Housing for a tilting zoom camera. Origin at its centre: x along the sight, y up, z along the tilt axis.

- It turns between cheeks at z ±28.2, over a bowl of 58.5 mm radius.
- At -z, a 6803 bearing (26 x 5 mm) and outside it a 26 x 4 mm seal. The cheek leaves a 32.4 mm opening for them, out to z -32.7.
- At +z, a lid 97.6 mm across carries the tilt drive. Four 2.2 mm screws at radius 42: 55, 125, 235 and 305 degrees.
- Camera: 25 mm wide along z, lens front at x 45, M2.5 threads at x 18, y ±10 on its -z side.
- Window: glass, 33.8 x 1.5 mm.
- Two balance weights, 12 x 30 mm along z, at radius 46.3, ±25 degrees.
- Tilt: 180 degrees, from 25 below level to 155 above it. A fixed 3 mm pin at radius 34, at -60 degrees while the sight is level, reaches in to z -26.2 and stops the head within 2 degrees beyond either end.

Rain, dust, knocks. 100 a year.

A ball keeps the same gap to the bowl at every tilt, so the head is a ball of 57.5 mm radius. Its sides are cut flat at z ±27.5, which leaves 0.7 mm to each cheek. The skin is 2.5 mm thick and the flat side 3.5 mm.

One side opens to 93.4 mm, so camera and tilt drive go in whole. The rim that remains round the lid's seat is only about 0.9 mm thick at its rounded lip, and 2.7 mm at the seat. The lid is screwed to four posts and lies 0.25 mm clear of the rim, so it backs the rim only once a knock has pushed it in that far.

Opposite, a 31 mm collar stands 4.5 mm out through the cheek's opening. It holds the seal, with the bearing behind it in the same bore. Sintering is too coarse for that fit, so the bore is cut to 26.06 mm afterwards. Sintered at that size, it would leave nothing to cut. So the program draws the head as it is sintered, with a bore of 25.06 mm, 9 mm deep: that leaves 0.5 mm of stock all round, and as much on the bearing's shoulder, which is cut in the same setting to a depth of 9.5 mm. The bevel at the bore's mouth is sintered to its finished size.

The window lies sunk behind a bevel. Open beds take the weights, and two bosses carry the camera. A curved groove, 4 mm wide and 2 mm deep, receives the stop pin. Such an inside needs no tool in sintered PA12, and the powder leaves by the lid's opening.

CAD program (build123d, mm):

```python
"""Camera head."""

import math
from build123d import *

TILT_LIMITS = (-25, 155)  # from level
DOME_R = 57.5
DOME_WALL = 2.5
HEAD_Y = 27.5
SLOT_BLEND = 1
EYE_D, EYE_X, EYE_BEVEL = 34, 50.5, 2.5
DOME_BEARING = (17, 26, 5)
SEAL_BOSS = (31, 4.5)
WEIGHT, WEIGHT_R, WEIGHT_TURN, WEIGHT_BED = (12, 30), 46.3, 25, 20  # two brass weights beside the lens balance the tilt motor
HEAD_WALL, LID_R, LID_SCREW_R, LID_SCREW_TURNS = 3.5, 48.8, 42, (55, 125, 235, 305)
LID_OPENING, LID_FLANGE, LID_WELL, HEAD_SEAT = 93.4, 1.5, (5.2, 2.3), DOME_BEARING[1] + 0.06
SEAT_STOCK = 0.5  # left in the bearing's bore and on its shoulder, and cut away after sintering
STOP_R = 34
STOP_TURN = -60
ZOOM_W, ZOOM_SCREW = 25, (18, 10)
CLEARANCE = {2.2: 2.5, 2.5: 2.9, 2.9: 3.3, 3: 3.4, 4: 4.5}
PILOT = {2.2: 1.75, 2.9: 2.3}
UP, DOWN = (0, 0, 1), (0, 0, -1)
MIN = (Align.CENTER, Align.CENTER, Align.MIN)
MAX = (Align.CENTER, Align.CENTER, Align.MAX)


def polar(r, degrees):
    return r * math.cos(math.radians(degrees)), r * math.sin(math.radians(degrees))


def on(points, z, way=UP):
    """Places on the level z that face way."""
    return Locations(*[Plane((x, y, z), x_dir=(1, 0, 0), z_dir=way) for x, y in points])


def facing(way, points):
    return Locations(*[Plane(point, z_dir=way) for point in points])


def bore(d, depth):
    Cylinder(d / 2, depth, align=MAX, mode=Mode.SUBTRACT)


def boss(d, height):
    Cylinder(d / 2, height, align=MIN)


LID_SCREWS = [polar(LID_SCREW_R, turn) for turn in LID_SCREW_TURNS]


def both_sides(point):
    return [point, (point[0], -point[1])]


def head_skin(wall=0.0, half=HEAD_Y):
    """A ball with two flat sides. The head looks along x, y is its top, and it tilts about z."""
    r = DOME_R - wall
    rim = math.sqrt(r**2 - half**2)
    with BuildPart() as ball:
        with BuildSketch(Plane.XZ):
            with BuildLine():
                ThreePointArc((-rim, -half), (-r, 0), (-rim, half))
                Polyline((-rim, half), (0, half), (0, -half), (-rim, -half))
            make_face()
        revolve(axis=Axis.Z)
    return ball.part


def bearing_seat(z, way):
    """A seat for a 6803 in a wall whose outside lies at z, and a collar outside it for the seal."""
    with on([(0, 0)], z, (0, 0, -way[2])):
        boss(DOME_BEARING[1] + 6, DOME_BEARING[2] + 1.5)
    with on([(0, 0)], z, way):
        boss(*SEAL_BOSS)
        bore(DOME_BEARING[1] - 3, DOME_BEARING[2] + 1.5)
    with on([(0, 0)], z + way[2] * SEAL_BOSS[1], way):
        bore(HEAD_SEAT - 2 * SEAT_STOCK, SEAL_BOSS[1] + DOME_BEARING[2] - SEAT_STOCK)
        Cone(HEAD_SEAT / 2, HEAD_SEAT / 2 + 0.5, 0.5, align=MAX, mode=Mode.SUBTRACT)


inner = HEAD_Y - HEAD_WALL
with BuildPart() as head:
    add(head_skin())
    fillet(head.faces().filter_by(Plane.XY).edges(), SLOT_BLEND)
    add(head_skin(DOME_WALL, inner), mode=Mode.SUBTRACT)
    with facing((1, 0, 0), [(EYE_X - 2.5, 0, 0)]):
        boss(EYE_D + 4, 5)
    with facing((1, 0, 0), [(DOME_R, 0, 0)]):
        bore(EYE_D, DOME_R - EYE_X)
        bore(EYE_D - 6, 10)
    with facing((1, 0, 0), [(EYE_X + 2, 0, 0)]):
        Cone(EYE_D / 2, EYE_D / 2 + EYE_BEVEL, EYE_BEVEL, align=MIN, mode=Mode.SUBTRACT)
    with on([(0, 0)], HEAD_Y):
        bore(2 * LID_R + 0.5, LID_FLANGE + 1)
        bore(LID_OPENING, HEAD_WALL + 1)
    bearing_seat(-HEAD_Y, DOWN)
    with BuildPart(mode=Mode.PRIVATE) as beds:  # the weights are bonded into them from the middle
        with PolarLocations(WEIGHT_R, 2, -WEIGHT_TURN, 2 * WEIGHT_TURN, endpoint=True):
            with Locations((1.5, 0, 0)):
                Box(WEIGHT[0], WEIGHT[0] + 2, WEIGHT_BED, align=(Align.MIN, Align.CENTER, Align.CENTER))
            Cylinder(WEIGHT[0] / 2 + 0.1, WEIGHT_BED, mode=Mode.SUBTRACT)
        add(head_skin(1), mode=Mode.INTERSECT)
        with facing((1, 0, 0), [(EYE_X - 1, 0, 0)]):
            Cylinder(EYE_D / 2 + EYE_BEVEL + 0.5, 10, align=MIN, mode=Mode.SUBTRACT)
    add(beds.part)
    with on(LID_SCREWS, -inner):
        boss(6, 2 * inner)
    with on(LID_SCREWS, inner):
        bore(PILOT[2.2], 9)
    with on(both_sides(ZOOM_SCREW), -inner):
        boss(8, inner - ZOOM_W / 2)
    with on(both_sides(ZOOM_SCREW), -HEAD_Y, DOWN):
        bore(LID_WELL[0], 3)
        bore(CLEARANCE[2.5], HEAD_Y - ZOOM_W / 2)
    with BuildSketch(Plane.XY.offset(-HEAD_Y)):  # the stop pin's groove
        with BuildLine(mode=Mode.PRIVATE) as sweep:
            CenterArc((0, 0), STOP_R, STOP_TURN - 1 - TILT_LIMITS[1], TILT_LIMITS[1] - TILT_LIMITS[0] + 2)
        SlotArc(sweep.edge(), 4)
    extrude(amount=2, mode=Mode.SUBTRACT)

result = head.part
```
